Bottles are put into a guarded tester through its lower front, which a sliding hatch covers during the test. This fixed part closes the rest and must be clear enough to see through. Glass may fly against it.

x from the middle, z from the deck:
- Between side walls at x ±242. M4 screws come through them at z 40 and 170.
- Rail in front, z 236 to 266, with M5 slot nuts at x -180, 0, 180, z 251.
- The hatch, 176 mm wide, covers z 1 to 235 and slides 154 mm to the left. Its lock tongue stands out 30 mm beyond its right edge, at z 199 to 221.
- Bottles up to 60 mm wide stand in a cup 12 mm deep whose rim is at z 56. Wider ones have their own cups, with the floor above the bottle plate's top at z 50, and a higher rim. Bottles up to 165 mm tall should pass upright; the widest is 100 mm, held by a hand.
- The hatch's lock switch takes M4 screws at x 154, z 197 and 223. Its 5 mm cable goes through at x 226, z 210.

Twelve a year.

The opening decides this part. A 165 mm bottle up to 60 mm wide, lifted over the rim, reaches 56 + 165 = 221 mm. A wider one's cup, if it is also 12 mm deep, has its rim above 50 + 12 = 62 mm, so a 165 mm bottle reaches over 227 mm: a top at z 225 would serve the narrow bottles, but be at least 2 mm too low for the wide ones. So I cut from z 35 to 230, where the shut hatch still overlaps the opening. I ask the designer of the wide cups to keep their rims at z 64 or lower; a 165 mm bottle then reaches 229 mm at most, and passes upright with 1 mm to spare. The opening is 140 mm wide. The open hatch still covers 4 mm at the left, so 136 mm is clear, which leaves 18 mm on each side of a 100 mm bottle for fingers. At z 199 to 221, though, the hatch's tongue reaches in 30 mm further and leaves 106 mm: enough for the bottle, but not for fingers beside a 100 mm one, so it must be held lower. Shut, the hatch overlaps the opening by 18 mm at the sides, 34 mm below and 5 mm above. The corners have a 10 mm radius against cracks and for the hand.

The rest is a flat pane of 8 mm smoked polycarbonate, 484 × 266 mm, routed. It takes hits without shattering, and it is thick enough for M4 threads: two through its face for the lock switch, and two in each end, 14 mm deep, for the side walls' screws. No brackets are needed.

Its top is level with the rail's, to which three screws hold it. A 9 mm hole passes the switch's cable.

The model, in OpenSCAD:

```openscad
// Front panel, drawn flat: x from the middle, y the height over the floor, with the deck at y = 160. z = 0 is the middle of its thickness, and +z faces the front.

$fn = 96;
eps = 0.01;

PITCH = 0.7;  // M4, coarse
CLEAR = 5.5;  // M5
POINT = 0.3;  // height of a drill's point, in diameters
WIDTH = 500;
FOOT_H = 20;
TRAY_H = 130;
DECK_T = 10;
DECK_Z = FOOT_H + TRAY_H + DECK_T;
PROFILE = 30;
PANE = 8;
INNER = WIDTH / 2 - PANE;
EDGE_TAP = 14;  // M4 in a pane's edge
RAIL_Z = 411;
RAIL_TOP = RAIL_Z + PROFILE / 2;
PANEL_SCREW_XS = [-180, 0, 180];
PANEL_SCREW_ZS = [200, 330];
OPENING_W = 140;
OPENING_H = 195;
OPENING_R = 10;
OPENING_Z = 292.5;  // its top, at 390, is 5 under the shut hatch's
LEAD_HOLE = [226, 370];
LEAD_HOLE_D = 9;
HATCH_W = 176;
LOCK_GAP = 3;
LOCK_Z = 370;
LOCK_SCREW = [63, 13];
LOCK_X = HATCH_W / 2 + LOCK_GAP;

// A blind coarse M4 thread down from z = 0, drilled three pitches deeper.
module tapped(deep) {
    m = 4;
    d = m - PITCH;
    drill = deep + 3 * PITCH;
    rotate_extrude()
        polygon([
            [0, eps], [m / 2, eps], [m / 2, -deep],
            [d / 2, -deep], [d / 2, -drill], [0, -drill - POINT * d]
        ]);
}

LOCK_SCREWS = [for (z = [-LOCK_SCREW[1], LOCK_SCREW[1]]) [LOCK_X + LOCK_SCREW[0], LOCK_Z + z]];

module holes(d, points) {
    for (p = points)
        translate(p) circle(d = d);
}

module opening() {
    translate([0, OPENING_Z])
        offset(r = OPENING_R)
            square([OPENING_W - 2 * OPENING_R, OPENING_H - 2 * OPENING_R], center = true);
}

module panel() {
    difference() {
        linear_extrude(height = PANE, center = true)
            difference() {
                translate([-INNER, DECK_Z])
                    square([2 * INNER, RAIL_TOP - DECK_Z]);
                holes(CLEAR, [for (x = PANEL_SCREW_XS) [x, RAIL_Z]]);
                holes(LEAD_HOLE_D, [LEAD_HOLE]);
                holes(4, LOCK_SCREWS);
                opening();
            }

        // M4 threads in the side edges
        for (s = [-1, 1], z = PANEL_SCREW_ZS)
            translate([s * INNER, z, 0])
                rotate([0, s * 90, 0])
                    tapped(EDGE_TAP);
    }
}

panel();
```
